A drone's folding arm hinges on this piece and is locked to it by a threaded collar. Measure x outward from the face of the hub's arm block, which has a 22 mm bore, 5 mm deep, and four 4.5 mm holes at y, z = ±10.6 mm. The arm's end face, 38.1 mm across, closes at x = 26. Its 14 mm wide tongue, with an eye of 4.2 mm radius, swings down 90° on a 4 mm pin, 24 mm long, at x = 16, z = −12.3. The collar has an M42 × 2 thread from x = 7 to 13, a plain 42.3 mm mouth behind it, a 42.3 mm relief from x = 13 to 17 and a 38.2 mm bore beyond; in the mouth, a 1.5 mm sealing cord must keep grit out behind the thread. Leads need an 18 mm passage. In flight 70 N lifts the arm 441 mm beyond the pin. It is used outdoors; 360 a year.

Nearly every surface is round about one axis, so I turn it from 6061 bar and mill only the hinge. Hard anodising protects the thread, which is worked by hand in dust.

A 21.96 mm pilot centres the spigot in the block, and four blind M4 threads, 8.2 mm deep, take screws from behind. The M42 thread ends at x = 13. Beyond its run-out the barrel drops to 38.1 mm, so the collar slides over it freely. A groove 2 mm wide near the block holds the sealing cord.

The lift makes 70 × 0.441 = 31 N·m. With the pin low, this presses the upper end faces together, about 31 mm from the pin, so each carries 1 kN. The slot for the tongue is 14.1 mm wide and has rounded inner corners. The pin is pressed into 3.98 mm holes. Below, the outer end is rounded to 11.5 mm radius, so the arm's flange can swing past.

CAD program (build123d, mm):

```python
"""Root spigot."""

from build123d import *

PITCH = {2.5: 0.45, 3: 0.5, 4: 0.7, 5: 0.8, 6: 1.0}  # ISO coarse threads
LEAD_IN = 0.5
PILOT_D, PILOT_L, SPIGOT_BORE = 22, 4, 18
SPIGOT_L, SPIGOT_PLAY = 26, 0.1
SPIGOT_SCREW, SPIGOT_TAP = 10.6, 8.2
HINGE_BACK, HINGE_DROP, HINGE_PIN_D, HINGE_PIN_L, PIN_SPOT_D = 10, 12.3, 4, 24, 6
HEEL_R = 11.5
FORK_W, FORK_L, FORK_TOP, FORK_R = 14.1, 17, -6.8, 2.7
COLLAR_SEAL_D, COLLAR_SEAL_CORD, COLLAR_GROOVE, COLLAR_GROOVE_X = 39.9, 1.5, 2, 2  # keeps grit from the thread, and brakes the collar
LOCK_D = 42
LOCK_PITCH = 2
LOCK_XS = (5, 13)
COLLAR_BORE = 38.2
SPIGOT_D = COLLAR_BORE - SPIGOT_PLAY
ON_BASE = (Align.CENTER, Align.CENTER, Align.MIN)
X = Vector(1, 0, 0)
Y = Vector(0, 1, 0)


def corners(x, y):
    return [(x, y), (-x, y), (-x, -y), (x, -y)]


def outline(points, plane=Plane.XY, radius=0.0):
    with BuildSketch(plane) as sketch:
        Polygon(*points, align=None)
        if radius:
            fillet(sketch.vertices(), radius)
    return sketch.sketch


def rod(at, way, d, length, mode=Mode.ADD):
    with Locations(Plane(at, z_dir=way)):
        Cylinder(d / 2, length, align=ON_BASE, mode=mode)


def hole(at, way, d, depth):
    rod(at, way, d, depth, Mode.SUBTRACT)


def tapped(at, way, d, depth):
    """A blind thread and the tap drill's hole beyond it."""
    hole(at, way, d, depth)
    hole(at, way, d - PITCH[d], depth + 3 * PITCH[d])


HEEL = (SPIGOT_L - HEEL_R, HEEL_R - HINGE_DROP - HINGE_BACK)
PIN_SEAT_D = HINGE_PIN_D - 0.02
PIN_SPOT_Y = HINGE_PIN_L / 2 - 1


def spigot_profile():
    bore, pilot, thread, barrel, c = SPIGOT_BORE / 2, PILOT_D / 2 - 0.02, LOCK_D / 2, SPIGOT_D / 2, LEAD_IN
    return [(-PILOT_L, bore + c), (-PILOT_L, pilot - c), (c - PILOT_L, pilot), (0, pilot), (0, thread - c), (c, thread), (LOCK_XS[1], thread),
            (LOCK_XS[1] + LOCK_PITCH, barrel), (SPIGOT_L - 1, barrel), (SPIGOT_L, barrel - 0.6), (SPIGOT_L, bore + 1), (SPIGOT_L - 1, bore), (c - PILOT_L, bore)]


pivot = SPIGOT_L - HINGE_BACK
with BuildPart() as spigot:
    revolve(outline(spigot_profile()), Axis.X)
    with BuildSketch():
        with Locations((COLLAR_GROOVE_X, COLLAR_SEAL_D / 2)):
            Rectangle(COLLAR_GROOVE, 2 * COLLAR_SEAL_CORD, align=Align.MIN)
    revolve(axis=Axis.X, mode=Mode.SUBTRACT)
    with BuildSketch(Plane.XY.offset(FORK_TOP)):
        with Locations((SPIGOT_L, 0)):
            RectangleRounded(2 * FORK_L, FORK_W, FORK_R)
    extrude(amount=-LOCK_D, mode=Mode.SUBTRACT)
    with BuildSketch(Plane.XZ):  # the heel that the knuckle swings round; folded, it stays clear of the barrel
        with Locations(HEEL):
            Rectangle(2 * HEEL_R, 2 * HEEL_R, align=(Align.MIN, Align.MAX))
            Circle(HEEL_R, mode=Mode.SUBTRACT)
    extrude(amount=LOCK_D, both=True, mode=Mode.SUBTRACT)
    hole((pivot, -LOCK_D / 2, -HINGE_DROP), Y, PIN_SEAT_D, LOCK_D)
    hole((pivot, PIN_SPOT_Y, -HINGE_DROP), Y, PIN_SPOT_D, LOCK_D)
    for y, z in corners(SPIGOT_SCREW, SPIGOT_SCREW):
        tapped((0, y, z), X, 4, SPIGOT_TAP)

result = spigot.part
```
